One side panel for the cover of a palletizer's arm. The cover is open below, where the claw's trolley runs. Origin at the lower corner nearest the column, x outward along the arm, z up.

The panel is welded to the edge of a bent top sheet that runs level at z 415 to x 2,481, slopes to z 279 at x 2,681, and drops to z 0. M5 screws hold the panel to bosses on the arm at x 131, 935, 1,739 and 2,543, z 68.

Near the column it must fit round a steel cheek that fills everything up to x 16 below z 331, with an ear reaching x 83 between z 223 and 331. Fitters need a grease gun through it round x 598, z 179, where the nipples of the trolley's guide blocks pass 15 mm behind it.

It only carries itself, but it gets dust, knocks and bare hands. Quantity: 100 a year.

A flat panel with no load is a job for thin sheet: 2 mm DC01, laser-cut in one pass, welded to the top sheet and then coated with it. The top sheet's bends stiffen the upper edge, and four screws hold the lower one.

The outline follows the top sheet to the nose, 2,681 x 415 mm, with 4 mm corners except for two round the ear. At the column end it steps round cheek and ear with 2 mm of clearance, enough for paint and for fitting the cover with the arm in place. Those two are inner corners, and square. The one that sticks out, at x 18, z 221, is rounded to 4 mm too, since hands meet it when the cover is off.

The grease opening is a 98 x 36 mm slot. It is longer than it is high, so the trolley needn't be parked exactly. Its middle is at z 179, level with the nipples, which leaves 18 mm above and below their axis. A nozzle 10 mm across needs 5 mm. With its middle 14 mm lower, at z 165, the slot would end only 4 mm above the axis, and the nozzle couldn't go in straight. The screw holes are 5.5 mm. Hands meet the cut edges, so the outside is dressed all round, and the open lower edge inside as well.

The model, in FreeCAD:

```python
"""Near arm side.

Here x points toward the column, so the panel runs from x = 0 to -2,681. The origin is the corner that the cheek's step
cuts away, y = 0 is the middle of the sheet, and the outside faces -y.
"""

import FreeCAD as App
import Part
from FreeCAD import Vector

SHEET = 2  # all covers
CLEAR = {3: 3.4, 4: 4.5, 5: 5.5, 6: 6.6, 8: 9, 10: 11, 12: 13.5, 16: 17.5}


def row(first, step, count):
    return [first + step * k for k in range(count)]


CHEEK_TOP = 1166
CHEEK_X = (-315, -185)
EAR_FRONT = -382
EAR_BOTTOM = 1058
ARM_Z = 835
ARM_TOP = 1250
ARM_ROOT = -299
ARM_NOSE = -2980
NOSE_KNEE = 1114
NOSE_START = -2780
ARM_SCREWS, ARM_SCREW_Z = row(-430, -804, 4), 903
SLOT_X, SLOT_Z, SLOT_L, SLOT_H = -897, 1014, 98, 36


def point(x, z):
    return Vector(x - ARM_ROOT, -SHEET / 2, z - ARM_Z)


def extrude(wire):
    return Part.Face(wire).extrude(Vector(0, SHEET, 0))


def make_slot(x, z, length, height):
    r = height / 2
    a = length / 2 - r
    return extrude(Part.Wire([
        Part.LineSegment(point(x - a, z - r), point(x + a, z - r)).toShape(),
        Part.Arc(point(x + a, z - r), point(x + a + r, z), point(x + a, z + r)).toShape(),
        Part.LineSegment(point(x + a, z + r), point(x - a, z + r)).toShape(),
        Part.Arc(point(x - a, z + r), point(x - a - r, z), point(x - a, z - r)).toShape(),
    ]))


def make_near_arm_side():
    profile = [
        point(ARM_ROOT, ARM_TOP),
        point(NOSE_START, ARM_TOP),
        point(ARM_NOSE, NOSE_KNEE),
        point(ARM_NOSE, ARM_Z),
        point(CHEEK_X[0] - 2, ARM_Z),
        point(CHEEK_X[0] - 2, EAR_BOTTOM - 2),
        point(EAR_FRONT - 2, EAR_BOTTOM - 2),
        point(EAR_FRONT - 2, CHEEK_TOP + 2),
        point(ARM_ROOT, CHEEK_TOP + 2),
    ]
    panel = extrude(Part.makePolygon(profile + profile[:1]))

    cuts = [
        Part.makeCylinder(CLEAR[5] / 2, SHEET, point(x, ARM_SCREW_Z), Vector(0, 1, 0))
        for x in ARM_SCREWS
    ]
    # for the grease gun, level with the blocks' nipples
    cuts.append(make_slot(SLOT_X, SLOT_Z, SLOT_L, SLOT_H))

    # hands meet the corner that sticks out under the ear; only the two corners at the ear's front stay sharp
    ear_front = point(EAR_FRONT - 2, ARM_Z).x
    corners = [
        e for e in panel.Edges
        if abs(e.CenterOfMass.y) < 0.01 and abs(e.CenterOfMass.x - ear_front) > 0.01
    ]
    return panel.makeFillet(2 * SHEET, corners).cut(cuts)


result = make_near_arm_side()
Part.show(result)
```
